Short ties join a door loader's roller table to the side frames on its left and right. Design one tie, level and square to both.

Measure along the tie from the table, and up or down from the tie's axis.

- At 0: the upright face of a table tube, from 18 mm below the axis to 82 mm above.
- At 263 mm: a steel end plate, 120 mm wide and 60 mm high, centred on the axis.
- At 85 mm: a 50 mm square screen foot crosses on top, underside 25 mm above the axis, held by one M6 screw from above.
- On one tie of each pair, a gearbox's torque lug stands on the front face at 121 to 133 mm and pushes with 350 N.
- Load at the end plate: 0.8 kN sideways when the carriage hits its buffer.
- 60 needed a year, for indoor use.

The screen foot rests 25 mm above the axis, which makes a 50 mm square tube the natural section. It is sawn from S235 to 263 mm and welded at both ends.

The wall is 6 mm because the screen's M6 screw threads straight into the top of it. Six pitches of thread hold a screen foot, and no nut has to be reached inside a closed tube. The thread goes through the top wall only, 85 mm from the table.

Strength comes with it. A push of 0.8 kN over 263 mm makes 210 N m, and on 11,800 mm³ that is 18 MPa. The tube's lowest 7 mm hangs below the table tube, so that end is welded on three sides. The two upright walls, which carry the sideways push, are both held.

The model, in CadQuery:

```python
"""Tie tube. Its axis is X, with Z up; the table's face, the brief's 0, lies at x = 1055."""

import cadquery as cq

RAIL = (75, 75, 4)
RAIL_IN = 1305
RAIL_OUT = RAIL_IN + RAIL[0]
BEAM = (50, 150, 4)
BEAM_IN = RAIL_OUT - BEAM[0]
TIE = (50, 50, 6)
TIE_PLATE = (120, 60, 12)
TIE_END = BEAM_IN - TIE_PLATE[2]
TABLE_LEG_X = 1030
END_TUBE = (50, 100, 3)
SCREEN_X = 1140


def tube(section, span):
    wide, high, wall = section
    plane = cq.Workplane("YZ", origin=(span[0], 0, 0))
    length = span[1] - span[0]
    outer = plane.rect(wide, high).extrude(length).edges("|X").fillet(2 * wall)
    inner = (
        plane.rect(wide - 2 * wall, high - 2 * wall)
        .extrude(length)
        .edges("|X")
        .fillet(wall)
    )
    return outer.cut(inner)


part = tube(TIE, (TABLE_LEG_X + END_TUBE[0] / 2, TIE_END))
hole = cq.Workplane("XY", origin=(SCREEN_X, 0, 0)).circle(6 / 2).extrude(TIE[1])

result = part.cut(hole)
```
